This is the vertical arm of a sprue picker. It slides through two ball bushings and carries the gripper at its foot. Heights are from the tube's lower end, with the arm up.

- Lower end: clamped in a 20 mm socket, 30 mm deep.
- Bushings for a 20 mm shaft: the lower one starts at 44 mm; their centres are 97 mm apart; the guide's housing ends at 187 mm.
- Stroke: 550 mm down. A stop collar and a buffer on the tube's upper part still need 43 mm above the housing then.
- Upper end: takes a hose fitting with an M16 × 1.5 male thread, 15 mm long.
- Inside: a bundle of air tubes and a lead, 10 mm across.
- Swung level, the lower end carries 12 N and 1.2 N m of bending; deflection there 1.5 mm at most.
- Quantity: 400 a year.

Ball bushings need a hard, ground surface, and the lines need a way through. Hollow linear shafting gives both as stock: 20 mm outside, 14 mm inside. It only has to be cut off, ground at the ends and threaded.

The length follows from the stroke: 187 + 550 + 43 = 780 mm at least. I take 793 mm, which leaves 13 mm spare.

At full stroke 594 mm hangs below the lower bushing. With a second moment of 5,970 mm⁴, 12 N bends it by 12 × 594³ / (3 × 210,000 × 5,970) = 0.67 mm. The bending moment adds 0.17 mm, the tube's own weight 0.15 mm and the flexing between the bushings about 0.16 mm. That makes 1.2 mm, inside the 1.5 mm allowed.

The hardened skin cannot be tapped, but the core is soft. The M16 × 1.5 thread, 18 mm deep, is cut there from the bore and leaves 2 mm of wall. The outer edges are chamfered 0.5 mm so that they enter the bushings without harm.

The part in CadQuery (millimetres):

```python
"""Arm tube."""

from math import radians, tan
import cadquery as cq

TUBE_D, TUBE_BORE, TUBE_Z, TUBE_THREAD, TUBE_THREAD_L = 20, 14, 321, 16, 18  # M16 x 1.5 in the soft core
ADAPTER_Z = 1114
TUBE_L = ADAPTER_Z - TUBE_Z


def tapped(d, depth, pitch):
    """Blind thread down from the top end, with the tap drill's run-out and point under it."""
    core, drilled = round(d - pitch + 0.001, 1), depth + 2 * pitch
    point = core / 2 * tan(radians(20))
    return (
        cq.Workplane("XZ")
        .polyline([
            (0, TUBE_L),
            (d / 2, TUBE_L),
            (d / 2, TUBE_L - depth),
            (core / 2, TUBE_L - depth),
            (core / 2, TUBE_L - drilled),
            (0, TUBE_L - drilled - point),
        ])
        .close()
        .revolve(360, (0, 0, 0), (0, 1, 0))
    )


tube = (
    cq.Workplane("XY")
    .circle(TUBE_D / 2)
    .extrude(TUBE_L)
    .edges("%CIRCLE")
    .chamfer(0.5)
    .faces(">Z")
    .workplane()
    .hole(TUBE_BORE)
    .cut(tapped(TUBE_THREAD, TUBE_THREAD_L, 1.5))
)

result = tube
```
